- The moving part of a self-sealing helium valve. Datum: its outer face when shut; negative z points into the valve.
- It closes outward on a 90 degree cone that starts from a 14.5 mm throat at z = -1.2 and widens to a 20 mm chamber.
- It carries a bonded rubber ring that seals on the cone. Metal must limit the squeeze.
- A hose stem pushes it in by 3.7 mm. It must stop at 5.5 mm, and 64 mm² must be open round it at 3.7 mm.
- A guide disc's face is at z = -19.5, with a 4 mm hole down to z = -25.5. A spring with a 9.6 mm bore stands on it and needs 16 mm when shut.
- Spring and disc must stay on it as one unit.
- Gas pushes it shut at up to 28 bar.
- Annual need: 4,000.

Stem and cone must share an axis, and the surfaces slide without paint or plating. It is therefore turned from 304 bar.

The head is 17.5 mm across, leaving 74 mm² in the chamber. It is 3.5 mm deep, which gives the spring its 16 mm. The 14 mm nose clears the throat by 0.25 mm a side. Behind it, a 1.5 mm groove takes the rubber, and a 45 degree metal land from 16.7 to 17.5 mm stops on the cone.

An 8.6 mm pilot centres the spring. It ends at z = -14, so it meets the disc after 5.5 mm.

The 3.9 mm stem has a tip drilled 3 mm, so that it rolls over to 4.8 mm without swelling the stem. The rolled edge stays 1 mm from the guide when shut, so the cone stops the poppet and not the tip.

The model, in build123d:

```python
"""Poppet. The nose is at z = 0. The stem's hollow tip is rolled over once spring and retainer are on."""

from math import radians, tan
from build123d import *

SPIGOT_L = 9.5  # to the guide disc's back, from a shoulder 31 mm behind the nose; names in _Z count from there too
BODY_L = 35
MOUTH_DEPTH = 2.1
THROAT_D = 14.5
THROAT_L = 3.1
GASKET_Z = BODY_L - MOUTH_DEPTH
SEAT_Z = GASKET_Z - THROAT_L  # a 90 degree seat starts here
RETAINER_T = 2
GUIDE_D = 4
SPRING_Z = SPIGOT_L + RETAINER_T
NOSE_Z, NOSE_D = BODY_L - 4, 14
STROKE = 5.5
NOSE_T, HEAD_D, HEAD_T, PILOT_D = 0.8, 17.5, 3.5, 8.6  # 100 MPa in the head's rim at 28 bar
SEAL_BORE = 12
SEAL_W = 1.5
STEM_D, POPPET_L, STAKE_D, STAKE_T = GUIDE_D - 0.1, 27, 4.8, 0.5
TIP_BORE, TIP_DEPTH, DRILL_POINT = 3, 1, 140  # the hollow tip rolls over at 2.5 kN, which the stem bears
SPRING_L = NOSE_Z - HEAD_T - SPRING_Z
PILOT_END = HEAD_T + SPRING_L - STROKE
TIP_CONE = TIP_BORE / 2 / tan(radians(DRILL_POINT / 2))
SEAL_END = NOSE_T + SEAL_W
LAND_R = THROAT_D / 2 + SEAT_Z - NOSE_Z + SEAL_END  # the head's metal cone meets the seat from here
LAND_END = SEAL_END + HEAD_D / 2 - LAND_R
POPPET_OUTSIDE = [
    (STEM_D / 2, -POPPET_L), (STEM_D / 2, -PILOT_END), (PILOT_D / 2, -PILOT_END), (PILOT_D / 2, -HEAD_T),
    (HEAD_D / 2, -HEAD_T), (HEAD_D / 2, -LAND_END), (LAND_R, -SEAL_END), (NOSE_D / 2, -SEAL_END), (NOSE_D / 2, 0)]
ON_BASE = (Align.CENTER, Align.CENTER, Align.MIN)


def ring(outside, bore, height):
    with BuildPart() as part:
        with BuildSketch():
            Circle(outside / 2)
            if bore:
                Circle(bore / 2, mode=Mode.SUBTRACT)
        extrude(amount=height)
    return part.part


staked = True

end_d = STAKE_D if staked else STEM_D
with BuildPart() as poppet:
    with BuildSketch(Plane.XZ):
        Polygon((0, 0), (0, -POPPET_L), *POPPET_OUTSIDE, align=None)
    revolve()
    with Locations((0, 0, -SEAL_END)):
        add(ring(HEAD_D, SEAL_BORE, SEAL_W), mode=Mode.SUBTRACT)
    with BuildSketch(Plane.XY.offset(STAKE_T - POPPET_L)):
        Circle(end_d / 2)
    extrude(amount=-STAKE_T * (STAKE_D**2 - TIP_BORE**2) / (end_d**2 - TIP_BORE**2))
    with Locations((0, 0, TIP_DEPTH - POPPET_L)):
        Cylinder(TIP_BORE / 2, POPPET_L, rotation=(180, 0, 0), align=ON_BASE, mode=Mode.SUBTRACT)
        Cone(TIP_BORE / 2, 0, TIP_CONE, align=ON_BASE, mode=Mode.SUBTRACT)

result = poppet.part
```
